Design the moving table of an air slide, 2,000 a year, for clean rooms. It carries 1.7 kg and takes a 340 N blow at either end. Datum: its middle in x and y, with z from the machine's face.

It straddles a rail with a 15 mm head, top at z 17, and a foot up to z 9.5. Balls of 3 mm carry it at y ±7.8, z 13.5, and the end covers turn them back at y ±12.4.

On top, at z 22, tooling needs M4 at x 0 and ±20, y ±12, and 3 mm dowels at x ±20, y 0. A drive pin, M6 x 0.5 with a 7.9 x 1.4 head, goes through the centre and must not stand proud.

Each end takes M2 screws at y ±8 and 2.1 mm press pegs at y ±5, all at z 19.5, and a 4 mm bumper at y 12, z 18. Two 4 x 1 magnets sit in the -y flank at x ±4, z 14, under a plate with M2 screws at x ±4, z 18.3.

The balls need hard raceways, and clean rooms need a steel that doesn't rust. I use 420 stainless: returns and raceways drilled in the solid, the channel opened, then hardening and grinding.

At 48 mm long, less a 1.5 mm flare at each end, about 15 balls bear on each side. The blow is 12 mm off centre, so it turns the table with 4.1 N m. Balls only push, and their preload is light, so half of each row takes this turn, which alone puts about 35 N on the outermost balls.

The channel is 16.2 mm wide with its roof at z 17.3, so it clears the rail by 0.6 mm at each side and 0.3 mm above. The roof is 4.4 mm thick and holds the drive pin's thread. The M4 threads are 4 mm deep, and their drill points stop about 1.2 mm above the ball returns.

The middle strip lies 0.3 mm below the outer lands, so tooling rests on the lands and not on the pin. The bumpers bear in seats 1.2 mm deep. The magnets lie in a wide shallow recess, so the steel round them doesn't short their field.

The part in FreeCAD (millimetres):

```python
"""Table."""

import math

import FreeCAD as App
import Part
from FreeCAD import Vector

WIDTH = 31.5  # rail foot, table, covers and end plates
EDGE = 0.3  # broken edges and lead-ins
SINK, SMALL_SINK = 0.2, 0.1  # countersinks of threads and dowel holes
PITCH = {2: 0.4, 2.5: 0.45, 3: 0.5, 4: 0.7, 5: 0.8, 6: 0.5}  # ISO metric coarse; M6 is the drive pin's fine thread
DRILL_POINT = 140
BALL_D = 3  # picked in steps of 1 micron for a light preload
BALL_Y, BALL_Z = 7.8, 13.5  # the loaded row
RACE_R, CONTACT_ANGLE = 1.6, 45  # gothic arches: each ball bears at four points
RUN_IN_D, RUN_IN_L = 3.4, 1.5  # each raceway flares at both ends, so a ball takes up its preload gradually
TURN_R = 2.3  # ball path in the covers
CHANNEL_D = 3.2  # returns and turns
RETURN_Y = BALL_Y + 2 * TURN_R
ROOT_R = 0.5
DOWEL_D, DOWEL_SLOT_L, DOWEL_DEPTH = 3, 4, 3  # H9, for ISO 2338 pins
TABLE_L, TABLE_TOP, TABLE_BOTTOM, TABLE_CHAMFER = 48, 22, 10, 0.6
STRIP_W, STRIP_Z = 15, 21.7
GAP_W, ROOF_Z = 16.2, 17.3  # the channel that straddles the rail
WORK_X, WORK_Y, WORK_M, WORK_THREAD, WORK_DRILL = 20, 12, 4, 4, 5.1  # M4 x 0.7 for the work
COVER_SCREW_Y, COVER_SCREW_Z, COVER_THREAD, COVER_DRILL = 8, 19.5, 3.2, 4.2
PEG_Y = 5
PEG_HOLE_D = 2
PEG_HOLE_DEPTH = 3
PIN_SEAT_D = 8
PIN_HEAD_H = 1.4
PIN_M = 6
BUMPER_HOLE_D = 4.8
BUMPER_SEAT_DEPTH = 1.2
MAGNET_X = 4
MAGNET_Z = 14
MAGNET_SEAT_D = 4.1
MAGNET_SEAT_DEPTH = 1.1
MAGNET_ROOM_L, MAGNET_ROOM_W, MAGNET_ROOM_DEPTH = 16, 5.6, 0.7
HOLDER_SCREW_X, HOLDER_SCREW_Z, HOLDER_THREAD, HOLDER_DRILL = 4, 18.3, 2.8, 3.6
ADJUSTER_Y = 12
ADJUSTER_Z = 18
SIDES = (-1, 1)


def symmetric(half):
    """The points of a right half, followed by those of its mirror image."""
    return [*half, *[(-y, z) for y, z in reversed(half)]]


def turned(points):
    """A solid of revolution about Z through (radius, z)."""
    wire = Part.makePolygon([Vector(r, 0, z) for r, z in [*points, points[0]]])
    return Part.Face(wire).revolve(Vector(0, 0, 0), Vector(0, 0, 1), 360)


def drilled(d, depth):
    """A blind hole down from z = 0, with the drill's point."""
    point = d / 2 / math.tan(math.radians(DRILL_POINT / 2))
    return turned([(0, 0), (0, -depth - point), (d / 2, -depth), (d / 2, 0)])


def tapped(m, thread, depth, sink=SINK):
    """A blind, countersunk thread down from z = 0."""
    core = (m - PITCH[m]) / 2
    point = core / math.tan(math.radians(DRILL_POINT / 2))
    return turned([(0, 0), (0, -depth - point), (core, -depth), (core, -thread), (m / 2, -thread), (m / 2, -sink), (m / 2 + sink, 0)])


def bore(d, depth):
    """A flat-bottomed hole down from z = 0."""
    return Part.makeCylinder(d / 2, depth, Vector(0, 0, -depth))


def countersink(d, sink):
    """A 45 degree countersink down from z = 0, for a hole of that diameter."""
    return Part.makeCone(d / 2, d / 2 + sink, sink, Vector(0, 0, -sink))


def slot(length, width, z=0):
    """The outline of a slot along x, or of a circle if it is no longer than wide."""
    r = width / 2
    if length <= width:
        return Part.Wire(Part.Circle(Vector(0, 0, z), Vector(0, 0, 1), r).toShape())
    c = length / 2 - r
    return Part.Wire([
        Part.LineSegment(Vector(-c, -r, z), Vector(c, -r, z)).toShape(),
        Part.Arc(Vector(c, -r, z), Vector(c + r, 0, z), Vector(c, r, z)).toShape(),
        Part.LineSegment(Vector(c, r, z), Vector(-c, r, z)).toShape(),
        Part.Arc(Vector(-c, r, z), Vector(-c - r, 0, z), Vector(-c, -r, z)).toShape(),
    ])


def dowel_hole(length=DOWEL_D):
    """A hole or a slot along x, down from z = 0, with a lead-in."""
    hole = Part.Face(slot(length, DOWEL_D)).extrude(Vector(0, 0, -DOWEL_DEPTH))
    lead_in = Part.makeLoft([slot(length, DOWEL_D, -SINK), slot(length + 2 * SINK, DOWEL_D + 2 * SINK)], True, True)
    return hole.fuse(lead_in)


def raceway(y, way):
    """The gothic arch beside the ball row at y, on its +y side (way = 1) or its -y side."""
    shift, angle = RACE_R - BALL_D / 2, math.radians(CONTACT_ANGLE)
    x = -TABLE_L / 2
    middle = y - way * shift * math.cos(angle)
    rise = shift * math.sin(angle)
    tip = math.sqrt(RACE_R ** 2 - rise ** 2)
    start, end = Vector(x, middle - tip, BALL_Z), Vector(x, middle + tip, BALL_Z)
    upper = Part.Arc(start, Vector(x, middle, BALL_Z + RACE_R - rise), end)
    lower = Part.Arc(end, Vector(x, middle, BALL_Z - RACE_R + rise), start)
    return Part.Face(Part.Wire([upper.toShape(), lower.toShape()]))


def placed(shape, places):
    """Copies of a shape at those places."""
    return [shape.transformed(place.toMatrix()) for place in places]


def run_ins(length):
    """The flared mouths of both raceways, at both ends of that length."""
    # The cones run on to twice their length, inside the open raceways
    mouth = Part.makeCone(BALL_D - RUN_IN_D / 2, RUN_IN_D / 2, 2 * RUN_IN_L, Vector(0, 0, -2 * RUN_IN_L))
    return placed(mouth, [end_face(s, length / 2, t * BALL_Y, BALL_Z) for s in SIDES for t in SIDES])


def near_side(x, y, z):
    """A place on a face that looks toward -y."""
    return App.Placement(Vector(x, y, z), App.Rotation(Vector(1, 0, 0), 90))


def end_face(side, x, y=0, z=0):
    """A place on a face that looks toward one end; its own y is the height."""
    turn = App.Rotation(Vector(0, side, 0), Vector(0, 0, 1), Vector(side, 0, 0), "ZXY")
    return App.Placement(Vector(side * x, y, z), turn)


profile = symmetric([
    (GAP_W / 2, ROOF_Z), (GAP_W / 2, TABLE_BOTTOM), (WIDTH / 2 - EDGE, TABLE_BOTTOM), (WIDTH / 2, TABLE_BOTTOM + EDGE),
    (WIDTH / 2, TABLE_TOP - TABLE_CHAMFER), (WIDTH / 2 - TABLE_CHAMFER, TABLE_TOP), (STRIP_W / 2, TABLE_TOP), (STRIP_W / 2, STRIP_Z)])
wire = Part.makePolygon([Vector(-TABLE_L / 2, y, z) for y, z in [*profile, profile[0]]])
table = Part.Face(wire).extrude(Vector(TABLE_L, 0, 0))
roots = [e for e in table.Edges
         if abs(abs(e.CenterOfMass.y) - GAP_W / 2) < 1e-3 and abs(e.CenterOfMass.z - ROOF_Z) < 1e-3]
table = table.makeFillet(ROOT_R, roots)
table = table.cut([raceway(s * BALL_Y, s).extrude(Vector(TABLE_L, 0, 0)) for s in SIDES])
table = table.cut([Part.makeCylinder(CHANNEL_D / 2, TABLE_L, Vector(-TABLE_L / 2, s * RETURN_Y, BALL_Z), Vector(1, 0, 0)) for s in SIDES])

# Lead-ins for the balls
table = table.cut(run_ins(TABLE_L))
places = [end_face(s, TABLE_L / 2, t * RETURN_Y, BALL_Z) for s in SIDES for t in SIDES]
table = table.cut(placed(countersink(CHANNEL_D, SMALL_SINK), places))

# Threads, dowel hole and slot for the work
thread = tapped(WORK_M, WORK_THREAD, WORK_DRILL, EDGE)
table = table.cut([thread.translated(Vector(x, s * WORK_Y, TABLE_TOP)) for x in (-WORK_X, 0, WORK_X) for s in SIDES])
for x, length in ((WORK_X, DOWEL_D), (-WORK_X, DOWEL_SLOT_L)):
    table = table.cut(dowel_hole(length).translated(Vector(x, 0, STRIP_Z)))

# Seat and thread for the drive pin, and seats for the bumpers
for cutter in (bore(PIN_M, STRIP_Z - TABLE_BOTTOM), bore(PIN_SEAT_D, PIN_HEAD_H), countersink(PIN_SEAT_D, SINK)):
    table = table.cut(cutter.translated(Vector(0, 0, STRIP_Z)))
places = [end_face(s, TABLE_L / 2, ADJUSTER_Y, ADJUSTER_Z) for s in SIDES]
table = table.cut(placed(bore(BUMPER_HOLE_D, BUMPER_SEAT_DEPTH), places))

# Cover screws and pegs
places = [end_face(s, TABLE_L / 2, t * COVER_SCREW_Y, COVER_SCREW_Z) for s in SIDES for t in SIDES]
table = table.cut(placed(tapped(2, COVER_THREAD, COVER_DRILL, SMALL_SINK), places))
places = [end_face(s, TABLE_L / 2, t * PEG_Y, COVER_SCREW_Z) for s in SIDES for t in SIDES]
table = table.cut(placed(drilled(PEG_HOLE_D, PEG_HOLE_DEPTH), places))
table = table.cut(placed(countersink(PEG_HOLE_D, SINK), places))

# Recess and seats for the magnets, and holder screws
room = Part.Face(slot(MAGNET_ROOM_L, MAGNET_ROOM_W)).extrude(Vector(0, 0, -MAGNET_ROOM_DEPTH))
table = table.cut(placed(room, [near_side(0, -WIDTH / 2, MAGNET_Z)]))
places = [near_side(s * MAGNET_X, -WIDTH / 2, MAGNET_Z) for s in SIDES]
table = table.cut(placed(bore(MAGNET_SEAT_D, MAGNET_SEAT_DEPTH), places))
places = [near_side(s * HOLDER_SCREW_X, -WIDTH / 2, HOLDER_SCREW_Z) for s in SIDES]
table = table.cut(placed(tapped(2, HOLDER_THREAD, HOLDER_DRILL, SMALL_SINK), places))

result = table.removeSplitter()
Part.show(result)
```
